- Joins the right half of a drone's sloping tail to the tube that carries it, and finishes the tube's rear end.
- Datum: centre of the tube's rear end; forward is positive, in mm.
- Tube: 35 outside, 33.2 inside, running forwards.
- Tail panel: rises inwards at 39°, its middle plane through the tube's axis. Section at the axis: inside chord 251, from +156 to −95, 26 thick. Its 0.5 skins start 24 from the axis, and the next 9 inside them are free.
- Tail spar: tube of 14, crosses the axis at +96, leaning 5.4° aft as it rises, and enters the tube through its wall.
- Servo lead: passes from tube to panel at +45, in an 8 hole.
- Load: 55 N of tail lift; the spar takes the bending.
- Rain. 80 a year.

Three shapes meet here: a round tube, a thin symmetric section and a streamlined end. I sinter them as one PA12 part and paint it. At 80 a year a mould would not pay.

The inboard side carries the tail's outline from the skins down to the tube, and a hollow fits round the tube with 0.1 mm for glue. A plug 9 mm long enters the skins and holds them to shape.

The panel's trailing edge lies 95 mm behind the tube's end, so a hollow cone fills that stretch. It shrinks from 35 to 14 mm over 97 mm. A 14 mm spigot centres it in the tube, 0.3 mm smaller than the bore because drawn tube varies.

The spar passes through a 14.2 mm hole at its own angle. Round it, and in the rear 50 mm of the section, I leave the plastic solid; elsewhere I hollow plug and root to walls of 1.2 to 2 mm, thinnest against the tube. The lead has its 8 mm hole behind the spar.

CAD program (build123d, mm):

```python
"""Tail root right. Blends the panel into the stub, plugs the skins and closes the stub with a cone.

The stub is the tube that carries the tail. Its axis is Y, which points forward, and its rear end lies at y = -1130. X runs outwards down the panel, and Z stands square to the panel.
"""

import math
from collections import namedtuple
from itertools import accumulate
from build123d import *

UP, DOWN = 1, -1
GLUE = 0.1  # bond line
PRINT_WALL = 1.2
SKIN = 0.5
TAIL_SIDE = ((0, 0), (1.25, 1.7), (2.5, 2.3), (5, 3.2), (10, 4.2), (15, 4.75), (20, 5), (27, 5.1), (33, 5), (38, 4.7))
TAIL_Z, TAIL_SLOPE, TAIL_BEND_R = 777, 39, 80
TAIL_ROOT_LE, TAIL_ROOT_TE, TAIL_TOP_LE, TAIL_TOP_TE = -974, -1225, -1048, -1263
TAIL_SKIN_FROM, TAIL_PLUG = 24, 9  # along the panel from the stub's axis
RUDDER_S, RUDDER_HINGE, RUDDER_THROW, RUDDER_SERVO_S = (36, 507), 0.7, 25, 150
TAIL_SPAR_D = 14
TAIL_SPAR_Y = (-1034, -1087)
TAIL_SPAR_ENDS = (8, 8)
TAIL_LEAD_Y, LEAD_HOLE = -1085, 8
BOOM_X = 642
BOOM_Z = 422
STUB_D = 35
STUB_WALL = 0.9
FIT = 0.3  # diametral play of a spigot that is bonded in a raw tube
STUB_END_Y, CONE_END_D = -1130, 14


def sin(degrees):
    return math.sin(math.radians(degrees))


def cos(degrees):
    return math.cos(math.radians(degrees))


def tan(degrees):
    return math.tan(math.radians(degrees))


def handed(shape, side):
    return shape if side > 0 else shape.mirror(Plane.YZ)


def rod(d, start, end):
    way = Vector(end) - Vector(start)
    return Solid.make_cylinder(d / 2, way.length, Plane(start, z_dir=way))


TAIL_FOIL = {UP: TAIL_SIDE, DOWN: tuple((u, -v) for u, v in TAIL_SIDE)}


def flat_slope(foil, way):
    u, v = foil[way][-1]
    return v / (100 - u)


def flat_point(foil, way, ahead, wall):
    """A point of the straight rear flank, so far ahead of the trailing edge and wall outside the mould line."""
    slope = flat_slope(foil, way)
    return Vector(ahead, slope * ahead + way * wall * math.hypot(1, slope))


def flank(foil, way, chord, wall, ahead):
    """One side of a section: a curve from the nose, then a straight that ends so far ahead of the trailing edge."""
    points = [Vector(chord * (1 - u / 100), chord * v / 100) for u, v in foil[way]]
    run = [0, *accumulate((b - a).length / chord for a, b in zip(points, points[1:]))]
    ends = [Vector(0, way) * chord, Vector(-1, -flat_slope(foil, way)).normalized() * chord]
    line = Edge.make_spline(points, ends, parameters=run, scale=False)
    if wall:
        ways = [line.tangent_at(p) for p in points]
        points = [p + Vector(t.Y, -t.X) * way * wall for p, t in zip(points, ways)]
        points[0] += Vector(0, wall * foil[way][0][1] / 100)
        line = Edge.make_spline(points, ends, parameters=run, scale=False)
    return [line, Edge.make_line(points[-1], flat_point(foil, way, ahead, wall))]


def closed(*runs):
    """A wire through edges and points, with straights between them."""
    edges, stops = [], [(r[0] @ 0, r[-1] @ 1) if isinstance(r, list) else (r, r) for r in runs]
    for run, (_, end), (start, _) in zip(runs, stops, stops[1:] + stops[:1]):
        edges += run if isinstance(run, list) else []
        edges += [Edge.make_line(end, start)] if (end - start).length > 1e-6 else []
    return Wire(edges)


def backward(edges):
    return [e.reversed() for e in edges[::-1]]


def foil_outline(foil, chord, wall=0.0, ahead=None):
    ahead = -wall if ahead is None else ahead
    return closed(flank(foil, UP, chord, wall, ahead), backward(flank(foil, DOWN, chord, wall, ahead)))


Panel = namedtuple("Panel", "frame foil root tip span hinge throw servo_x")
TAIL = Plane((BOOM_X, 0, BOOM_Z), x_dir=(cos(TAIL_SLOPE), 0, -sin(TAIL_SLOPE)), z_dir=(sin(TAIL_SLOPE), 0, cos(TAIL_SLOPE)))
TAIL_CORNER = (TAIL_Z - BOOM_Z) / sin(TAIL_SLOPE)  # along the panel
TAIL_BEND = TAIL_CORNER - TAIL_BEND_R * tan(TAIL_SLOPE / 2)
FIN = Panel(TAIL, TAIL_FOIL, (0, TAIL_ROOT_LE, TAIL_ROOT_TE), (-TAIL_BEND, TAIL_TOP_LE, TAIL_TOP_TE), (-RUDDER_S[1], -RUDDER_S[0]), RUDDER_HINGE, RUDDER_THROW, -RUDDER_SERVO_S)


def station(panel, x):
    """Trailing edge and chord at x."""
    t = (x - panel.root[0]) / (panel.tip[0] - panel.root[0])
    nose, tail = (a + t * (b - a) for a, b in zip(panel.root[1:], panel.tip[1:]))
    return tail, nose - tail


def rib_plane(x, y=0.0, z=0.0):
    return Plane((x, y, z), x_dir=(0, 1, 0), z_dir=(1, 0, 0))


def panel_section(panel, x, shape, at=None):
    """shape(chord) gives a section; it is set up at x, or at another x with the same size."""
    tail, chord = station(panel, x)
    return rib_plane(x if at is None else at, tail) * shape(chord)


def panel_loft(panel, x0, x1, shape):
    return Solid.make_loft([panel_section(panel, x, shape) for x in (x0, x1)], ruled=True)


def rib_face(panel, x, wall=-GLUE, ahead=18):
    """The room inside the skins at x, with X along the aircraft's y."""
    tail, chord = station(panel, x)
    return Face(foil_outline(panel.foil, chord, wall, ahead)).moved(Location((tail, 0)))


SPAR_CORNER = Vector(-TAIL_CORNER, TAIL_SPAR_Y[1], 0)
SPAR_WAY = (SPAR_CORNER - Vector(0, TAIL_SPAR_Y[0], 0)).normalized()
SPAR_FOOT = Vector(0, TAIL_SPAR_Y[0], 0) - SPAR_WAY * TAIL_SPAR_ENDS[0]


def stub_holes(play):
    """For the spar and the servo's lead, through the stub's wall and the root."""
    return [rod(TAIL_SPAR_D + play, SPAR_FOOT, SPAR_FOOT + SPAR_WAY * 60), rod(LEAD_HOLE, (0, TAIL_LEAD_Y, 0), (-60, TAIL_LEAD_Y, 0))]


side = 1

bore, cone = STUB_D / 2 - STUB_WALL - FIT / 2, TAIL_ROOT_TE - 2
plug_end = -TAIL_SKIN_FROM - TAIL_PLUG
with BuildPart() as root:
    add(panel_loft(FIN, -2, -TAIL_SKIN_FROM, lambda chord: foil_outline(TAIL_FOIL, chord, SKIN)))
    with BuildSketch(rib_plane(-TAIL_SKIN_FROM)):
        add(rib_face(FIN, plug_end, wall=-2 * GLUE))
        add(rib_face(FIN, -TAIL_SKIN_FROM, ahead=20), mode=Mode.INTERSECT)
    extrude(amount=-TAIL_PLUG)
    with BuildSketch(rib_plane(plug_end)):
        add(rib_face(FIN, plug_end, wall=-1.5, ahead=50))
        with Locations((TAIL_SPAR_Y[0] - 3, 0)):
            Rectangle(TAIL_SPAR_D + 8, 60, mode=Mode.SUBTRACT)
    extrude(amount=-plug_end - STUB_D / 2 - PRINT_WALL - GLUE, mode=Mode.SUBTRACT)
    with BuildSketch():
        with BuildLine():
            Polyline((CONE_END_D / 2, cone), (0, cone), (0, STUB_END_Y), (STUB_D / 2, STUB_END_Y))
            TangentArc((STUB_D / 2, STUB_END_Y), (CONE_END_D / 2, cone), tangent=(0, -1))
        make_face()
    revolve(axis=Axis.Y)
    add(rod(STUB_D + 2 * GLUE, (0, STUB_END_Y, 0), (0, 0, 0)), mode=Mode.SUBTRACT)
    add(rod(2 * bore, (0, STUB_END_Y, 0), (0, STUB_END_Y + 14, 0)))
    with BuildSketch():
        Polygon((0, cone + 14), (CONE_END_D / 2 - 1, cone + 14), (bore - 3.5, STUB_END_Y - 40), (bore - 1.5, STUB_END_Y), (bore - 1.5, STUB_END_Y + 14), (0, STUB_END_Y + 14), align=None)
    revolve(axis=Axis.Y, mode=Mode.SUBTRACT)
    add(stub_holes(2 * GLUE), mode=Mode.SUBTRACT)

result = handed(root.part, side)
```
